A rocker shares one cable's pull among a robot foot's four toes. This part carries it on the lower limb. Datum: the elbow axis, u toward the foot; heights are from the limb's top.

- Limb: 3 mm thick, with 2.5 mm holes at u = 14.5 and 18.5.
- Below: pivot heads 9 mm across and 5.5 mm high, at u = 0 and at u = 23.9, 7.3 mm aside. Under them turn two links that reach 4.2 mm high, the first 18 mm wide, the second with an 11 mm eye. Both run off to the second head's side, at 56° to 158° from u.
- Rocker: 8 × 25 × 3 mm, centred at u = 11.5 and 8.6 mm high. It moves 9 mm back and 3.3 mm forward, and tilts 8°. Its upright pin, 3.2 mm thick and 5.8 mm long, needs guiding.
- From behind, at 8.6 mm: a 2 mm cable sleeve, and a 1.1 mm tube that slides through to the pin.
- In front, same height: four 1.2 mm sleeves with 0.36 mm wires, 3.7 and 10.9 mm to each side.
- A cover lies on top at 10.3 mm, held at u = 23.4.
- Cable pull: about 3 N to curl the toes, up to 12 N held by the motor, 24 N if it stalls.

The pivot heads reach 5.5 mm, so the floor starts at 5.8 mm and stands on one narrow post between them. A peg and a screw in the limb's two holes fix its heading.

Above a 1.1 mm floor, a window 3.4 mm high gives the rocker 0.2 mm above and below. A slot 3.6 mm wide guides the pin, and its ends limit the travel. At the rear is an open trough for the cable sleeve, with a 1.4 mm hole for the tube. The front bar is 25 mm wide and holds the four small sleeves in sockets 3 mm deep.

Cable sleeve and toe sleeves squeeze the floor between them. A plate that tapers from 13 to 7 mm would leave 5.6 × 1.1 mm beside the slot, which would see 12 / 6.2 + 12 × 2.25 / 1.13 = 26 MPa. A stall would double that to 52 MPa, beyond what the resin bears, so the plate is 15 mm wide throughout. That leaves 11.4 × 1.1 mm beside the slot, which sees 24 / 12.5 + 24 × 2.25 / 2.3 = 25 MPa in a stall. Pulled right back and tilted, the rocker still clears the wall behind it by 0.4 mm. The deck must still be proof-tested, at 24 N.

So many bores and levels favour resin printing, with the rocker's bed upward.

The model, in build123d:

```python
"""Deck."""

from functools import cache
from build123d import *

ON_FLOOR = (Align.CENTER, Align.CENTER, Align.MIN)
GLUE = 0.1
LEAD_IN = 0.3  # chamfer of pins and bores
TAPPING_PILOT = 1.8
FORELIMB_T = 3.0
SLEEVE_D = 2.0
WIRE_D = 0.36
DECK_PEG_U, DECK_SCREW_U, DECK_POST_W, PEG_D = 14.5, 18.5, 5.6, 2.3
DECK_ENDS = (-8.0, 21.0)
DECK_W = 15.0  # the floor beside the pin's slot bears a stall of the motor
DECK_Z = 5.8
DECK_BAR_L, DECK_BAR_W, DECK_WINDOW_START, SLEEVE_SEAT = 4.8, 25.0, -3.0, 4.0
WIRE_LEVEL = 8.6  # above the forelimb
ROCKER_U, ROCKER, ROCKER_PLAY = 11.5, (8.0, 25.0, 3.0), 0.2
ROCKER_PULL, ROCKER_PUSH = 9.0, 3.3
LOOP_Y = 7.3
LOOP_R = 10 * WIRE_D
PUSH_TUBE = (1.1, 0.9)
PUSH_TUBE_PLAY = 0.3
ROCKER_PIN_D = 3.2
SLOT_W = 3.6
GUIDE_D, GUIDE_SEAT, WIRE_HOLE = 1.2, 3.0, 0.8
TOE_ANGLES = (-45.0, -15.0, 15.0, 45.0)


def both_sides(points):
    """A closed outline from its half on the positive side of the first axis."""
    return [*points, *((a, -b) for a, b in reversed(points) if b)]


def outline(points, mode=Mode.ADD):
    """The polygon through the points, facing up whichever way they run."""
    area = sum(a[0] * b[1] - b[0] * a[1] for a, b in zip(points, [*points[1:], points[0]]))
    return Polygon(*(points if area > 0 else points[::-1]), align=None, mode=mode)


DECK_WINDOW_H = ROCKER[2] + 2 * ROCKER_PLAY
COVER_Z = WIRE_LEVEL + DECK_WINDOW_H / 2
COVER_SCREW_U = DECK_ENDS[1] + DECK_BAR_L / 2


def pin_slot():
    with BuildSketch(mode=Mode.PRIVATE) as sketch:
        with Locations((ROCKER_U + (ROCKER_PUSH - ROCKER_PULL) / 2, 0)):
            SlotOverall(ROCKER_PULL + ROCKER_PUSH + ROCKER_PIN_D + 0.04, SLOT_W)
    return sketch.sketch


def deck_plan():
    """The plate's outline, with the slot of the pin."""
    rear, front = DECK_ENDS
    with BuildSketch(mode=Mode.PRIVATE) as sketch:
        outline(both_sides([(rear, DECK_W / 2), (front + DECK_BAR_L, DECK_W / 2)]))
        add(pin_slot(), mode=Mode.SUBTRACT)
    return sketch.sketch


@cache
def make_deck():
    """Stands on the forelimb, and holds the main sleeve, the rocker and the four guide sleeves."""
    rear, front = DECK_ENDS
    with BuildPart() as part:
        extrude(Plane.XY.offset(DECK_Z) * deck_plan(), amount=COVER_Z - DECK_Z, dir=(0, 0, 1))
        with Locations((DECK_WINDOW_START, 0, COVER_Z)):
            Box(front - DECK_WINDOW_START, DECK_BAR_W, DECK_WINDOW_H, align=(Align.MIN, Align.CENTER, Align.MAX), mode=Mode.SUBTRACT)
        with BuildSketch(Plane.YZ.offset(front)):
            with Locations((0, (DECK_Z + COVER_Z) / 2)):
                RectangleRounded(DECK_BAR_W, COVER_Z - DECK_Z, 1.5)
        extrude(amount=DECK_BAR_L)
        with Locations((COVER_SCREW_U, 0, COVER_Z)):
            Hole(TAPPING_PILOT / 2)
        with BuildSketch():
            with Locations(((DECK_PEG_U + DECK_SCREW_U) / 2, 0)):
                SlotCenterToCenter(DECK_SCREW_U - DECK_PEG_U, DECK_POST_W)
        extrude(amount=DECK_Z)
        extrude(Plane.XY.offset(DECK_Z) * pin_slot(), amount=0.4, dir=(0, 0, -1), mode=Mode.SUBTRACT)
        with Locations((DECK_PEG_U, 0, -FORELIMB_T + 0.5)):
            Cylinder(PEG_D / 2, FORELIMB_T - 0.5, align=ON_FLOOR)
        chamfer(part.edges().sort_by(Axis.Z)[0], LEAD_IN)
        with Locations((DECK_SCREW_U, 0, 0)):
            Cylinder(TAPPING_PILOT / 2, WIRE_LEVEL, align=ON_FLOOR, mode=Mode.SUBTRACT)
        # the socket of the main sleeve is closed by the cover
        with BuildSketch(Plane.YZ.offset(rear)):
            with Locations((0, WIRE_LEVEL + 1)):
                SlotCenterToCenter(2, SLEEVE_D + 2 * GLUE, rotation=90)
        extrude(amount=SLEEVE_SEAT, mode=Mode.SUBTRACT)
        with Locations(Plane((DECK_WINDOW_START, 0, WIRE_LEVEL), z_dir=(1, 0, 0))):
            Hole((PUSH_TUBE[0] + PUSH_TUBE_PLAY) / 2, 2)
        with Locations(Plane.YZ.offset(front + DECK_BAR_L)), Locations(*[(track_of(k), WIRE_LEVEL) for k in range(len(TOE_ANGLES))]):
            CounterBoreHole(WIRE_HOLE / 2, GUIDE_D / 2 + GLUE, GUIDE_SEAT, DECK_BAR_L)
    return part.part


def track_of(toe):
    """How far beside the forelimb's axis a toe's wire runs."""
    return [side * LOOP_Y + leg * LOOP_R for side in (-1, 1) for leg in (-1, 1)][toe]


result = make_deck()
```
